- Purpose: an adapter between a robot's flange and a light suction tool.
- Flange, whose face is the datum: 40 mm outside and 11 mm thick, 20 mm recess, four M5 threads on a 31.5 mm circle, and a 5 mm pin hole on that circle midway between two threads.
- Tool side: four M4 standoffs, 55 mm long, on a 48 mm circle, one in line with the pin.
- Behind the flange: the forearm's fork ends, with a 42 mm radius about an axis 70 mm behind the datum. The wrist bends ±120° about it. The fork's arms stand 54 mm apart and join the forearm 63 mm behind that axis, where it measures 88 mm across in the plane of the bend.
- Loads: tool and goods up to 2 kg; 8.3 N m peak about the flange axis.
- Dry packing room.
- One per robot, 400 a year.

The standoffs are on a wider circle than the flange itself, so the adapter has to grow outward past it. I turn a 58 mm ring from 6061-T6. A 7 mm plate lies on the flange's face, and a skirt reaches 6 mm back round its rim.

The M4 threads for the standoffs run through plate and skirt. A pressed-in 5 mm pin sets the angle and four M5 screws clamp the ring. The 20 mm bore leaves the flange's recess open.

A cross hole through the 9 mm thick skirt takes an M4 set screw, 8 mm long, that bears on the flange's rim and ends 1 mm under the ring's outside. A wing screw would stand out: beyond a wrist angle of 109°, 11° short of the full bend, it would meet the fork unless the flange were turned so that the screw pointed outward. One side also carries a small lug out to radius 34; its back is bevelled for clearance to the fork.

The ring is anodised black.

CAD program (OpenSCAD, mm):

```openscad
// Tool ring.

$fn = 192;

eps = 0.01;

LEAD = 0.5;  // lead-in chamfers
PRESS = 0.02;  // interference of the pin's seat
CLEAR = 5.5;  // of the M5 flange screws

FLANGE = 40;
FLANGE_CIRCLE = 31.5;
FLANGE_RECESS = 20;
FLANGE_PIN = 5;
TOOL_RING = 58;
TOOL_RING_START = -6;
TOOL_RING_END = 7;
TOOL_RING_CHAMFER = 2;
SCREW_ANGLE = -38;  // of an M4x8 set screw, sunk to clear the fork
SCREW_LEVEL = -2.5;
SCREW = 4;
LUG_ANGLE = 108;  // its back is bevelled to clear the fork
LUG_HALF = 10;
LUG_REACH = 34;
LUG_ROOT = 2;
LUG_TIP = 5;
LUG_FILLET = 4.2;
POST_CIRCLE = 48;
POST = 4;
RING_WALL = (TOOL_RING - FLANGE) / 2;

function polar(radius, angle, about = [0, 0]) =
    about + radius * [cos(angle), sin(angle)];

// A bolt circle
module ring(count, diameter, first = 0) {
    for (k = [0 : count - 1])
        rotate(first + 360 * k / count)
            translate([diameter / 2, 0, 0])
                children();
}

// A hole down through the whole ring
module hole(d) {
    translate([0, 0, TOOL_RING_START - eps])
        cylinder(d = d, h = TOOL_RING_END - TOOL_RING_START + 2 * eps);
}

module turned_ring() {
    rotate_extrude()
        polygon([
            [FLANGE_RECESS / 2, 0],
            [FLANGE / 2, 0],
            [FLANGE / 2, TOOL_RING_START + LEAD],
            [FLANGE / 2 + LEAD, TOOL_RING_START],
            [TOOL_RING / 2 - TOOL_RING_CHAMFER, TOOL_RING_START],
            [TOOL_RING / 2, TOOL_RING_START + TOOL_RING_CHAMFER],
            [TOOL_RING / 2, TOOL_RING_END],
            [FLANGE_RECESS / 2 + LEAD, TOOL_RING_END],
            [FLANGE_RECESS / 2, TOOL_RING_END - LEAD]
        ]);
}

// Radial flanks that run into the ring with a fillet
module lug_outline() {
    near = TOOL_RING / 2 + LUG_FILLET + 0.02;
    middle = LUG_HALF + asin(LUG_FILLET / near);
    foot = middle + acos((TOOL_RING / 2 + LUG_FILLET) / near);
    start = LUG_HALF - 90;
    end = foot - 180;
    steps = 24;

    for (side = [0, 1])
        mirror([0, side, 0])
            polygon(concat(
                [[0, 0], [LUG_REACH + 5, 0], polar(LUG_REACH + 5, LUG_HALF)],
                [for (k = [0 : steps])
                    polar(LUG_FILLET, start + (end - start) * k / steps, polar(near, middle))],
                [polar(TOOL_RING / 2, foot)]
            ));
}

module lug() {
    intersection() {
        rotate_extrude()
            polygon([
                [TOOL_RING / 2 - 2, LUG_ROOT],
                [TOOL_RING / 2, LUG_ROOT],
                [LUG_REACH, LUG_TIP],
                [LUG_REACH, TOOL_RING_END - LEAD],
                [LUG_REACH - LEAD, TOOL_RING_END],
                [TOOL_RING / 2 - 2, TOOL_RING_END]
            ]);
        translate([0, 0, LUG_ROOT - 0.5])
            linear_extrude(TOOL_RING_END - LUG_ROOT + 1)
                rotate(LUG_ANGLE)
                    lug_outline();
    }
}

difference() {
    union() {
        turned_ring();
        lug();
    }

    // flange screws
    ring(4, FLANGE_CIRCLE, first = 45) hole(CLEAR);

    // pin, tight
    translate([FLANGE_CIRCLE / 2, 0, 0]) hole(FLANGE_PIN - PRESS);

    // posts
    ring(4, POST_CIRCLE) hole(POST);

    // where the set screw bears on the flange
    rotate(SCREW_ANGLE)
        translate([FLANGE / 2 - 1, 0, SCREW_LEVEL])
            rotate([0, 90, 0])
                cylinder(d = SCREW, h = RING_WALL + 2);
}
```
